Behind the shoulder motor of a robot arm a 16 mm cable harness must be tied down, so that only the loop beyond it flexes. Two M6 screws with 10 mm spacers rise past the motor and offer seats 63.6 mm apart, on a line 31.8 mm to one side of the motor's axis. Below the level of these seats, the motor's 56 mm round end cap begins at 6 mm and its 80 mm square frame at 31 mm. The harness runs parallel to the axis, its centre about 50 mm from it on the screws' side, and is to be held some 18 mm below the seats. Allow for a 20 N tug. The part goes in through a 113 mm round opening on the motor's axis; 400 a year are made.

The two screws are there already, so I span them with a bar and bend a finger down from it beside the motor's end cap. It is one piece of 1.5 mm DC01, laser cut and bent once, then zinc plated.

The bar is 12 mm wide with round ends and 6.6 mm holes, enough to sit under an M6 head. A short stem takes the finger 9 mm outward, which puts the harness at its line and leaves about 12 mm to the end cap.

The finger is 10 mm wide and reaches about 24 mm below the seats, 7 mm short of the motor's frame. Notches 1.5 mm deep on both edges, 6 mm from the tip, stop the cable tie from sliding off.

A 20 N tug with 19 mm of lever gives 380 / 3.75 = 101 MPa at the bend, which this soft steel bears. The bar's ends lie within 51 mm of the axis, so the piece passes the opening.

The model, in CadQuery:

```python
"""J2 tie bridge, behind the shoulder motor.

The origin is midway between the two seats and level with them, 31.8 mm from the motor's axis; x points away from that axis, z away from the motor.
"""

import math
import cadquery as cq

CLEARANCE = {3: 3.4, 4: 4.5, 5: 5.5, 6: 6.6}
MOTOR_750_PCD, MOTOR_750_SCREW = 90, 6
SHEET, BEND_R = 1.5, 1.5
TIE_WIDTH = 10
TIE_NOTCH = (4, 1.5)
TIE_FROM_TIP = 6
# a bar on two screws, a stem, and a finger bent down from it for the tie
span, screw, stem, finger = MOTOR_750_PCD / math.sqrt(2), MOTOR_750_SCREW, 9, 25
SIDES = (-1, 1)

tee_bar = max(TIE_WIDTH, 2 * screw)
tip = SHEET / 2 - finger
inner, outer = stem - SHEET / 2, stem + SHEET / 2
bend = inner - BEND_R

# Bent sheet, across y
strip = (
    cq.Workplane("XZ")
    .moveTo(0, SHEET)
    .lineTo(bend, SHEET)
    .tangentArcPoint((outer, -BEND_R), relative=False)
    .lineTo(outer, tip)
    .lineTo(inner, tip)
    .lineTo(inner, -BEND_R)
    .tangentArcPoint((bend, 0), relative=False)
    .lineTo(0, 0)
    .close()
    .extrude(TIE_WIDTH / 2, both=True)
)

bar = cq.Workplane("XY").slot2D(span + tee_bar, tee_bar, 90).extrude(SHEET)

tee_holes = (
    cq.Workplane("XY")
    .pushPoints([(0, s * span / 2) for s in SIDES])
    .circle(CLEARANCE[screw] / 2)
    .extrude(SHEET)
)

tie_notches = (
    cq.Workplane("XY", origin=(stem, 0, tip + TIE_FROM_TIP))
    .pushPoints([(0, s * TIE_WIDTH / 2) for s in SIDES])
    .box(TIE_NOTCH[0], 2 * TIE_NOTCH[1], TIE_NOTCH[0])
)

result = strip.union(bar).cut(tee_holes).cut(tie_notches)
```
